In a leg drive, a turning nut pushes a ball screw in and out over 80 mm. The screw must not turn, and its torque must not reach the load cell on its end. This part holds it.

From the screw's axis:
- The screw's end has a 16 mm shoulder, then a spigot 13 mm in diameter, 4.26 mm long and 11 mm across its flats. An M10 thread follows, and a load cell of 26 mm diameter screws up tight on it.
- A fixed 8 mm guide rod runs parallel, 30 mm off the axis. It runs in a plain bush of 10 mm outside diameter with a 15 mm flange, which is to be pressed into your part.

Peak torque is 2.3 Nm, reversing with every stride. The rod's place relative to the flats varies slightly from drive to drive. The drive is enclosed and lightly greased. We need 200 a year.

The torque becomes a side force of 2.3 / 0.030 = 77 N on the rod, so a small flat arm is enough. It is laser-cut from 4.76 mm S235 and zinc plated. That is 0.5 mm more than the spigot's length, so the load cell clamps the arm against the screw's shoulder.

Round the screw the arm is a 26 mm disc, the same as the load cell's face, so the clamping force is spread on that side. The screw's shoulder, with its 0.5 mm chamfer, meets only about 30 mm² beside the opening. The load cell is therefore tightened to 12 Nm: that gives about 6 kN, which is 200 MPa there and twice the screw's peak pull of 2.9 kN. An equal push adds to the clamping force: up to 8.9 kN, or about 300 MPa, where S235 yields at 235 MPa. The steel must therefore change to S355, in the same thickness. The opening is 14 × 11.2 mm. Its 0.2 mm of play on the flats lets the arm line up with the rod before it is clamped; an exact fit would push the bush sideways on the rod.

At the other end a 10 mm hole takes the pressed bush, 30 mm from the axis. Laser cutting holds only about 0.1 mm, too coarse for a press fit, so this hole is cut at 9.7 mm and reamed to 10 H7 after plating. The arm is 15 mm wide there, as wide as the bush's flange. Bending at the disc's edge is 77 × 17 / 178 mm³ = 7 MPa.

The part in CadQuery (millimetres):

```python
"""Torque arm. Clamped on the screw's flats, it leads the screw's torque into the guide rod, past the load cell."""

import cadquery as cq

HEAVY = 4.76
SPIGOT_D, SPIGOT_FLATS = 13, 11  # the screw's end, in the torque arm
GUIDE_BUSH_D = 10
GUIDE_R = 30

spigot = (
    cq.Workplane("XY")
    .rect(SPIGOT_D + 1, SPIGOT_FLATS + 0.2)  # it finds the rod before it is clamped
    .extrude(HEAVY)
    .edges("|Z")
    .fillet(2)
)

result = (
    cq.Workplane("XY")
    .center(GUIDE_R / 2, 0)
    .slot2D(GUIDE_R + GUIDE_BUSH_D + 5, GUIDE_BUSH_D + 5)
    .extrude(HEAVY)
    .union(cq.Workplane("XY").circle(13).extrude(HEAVY))
    .cut(spigot)
    .cut(cq.Workplane("XY").center(GUIDE_R, 0).circle(GUIDE_BUSH_D / 2).extrude(HEAVY))
)
```
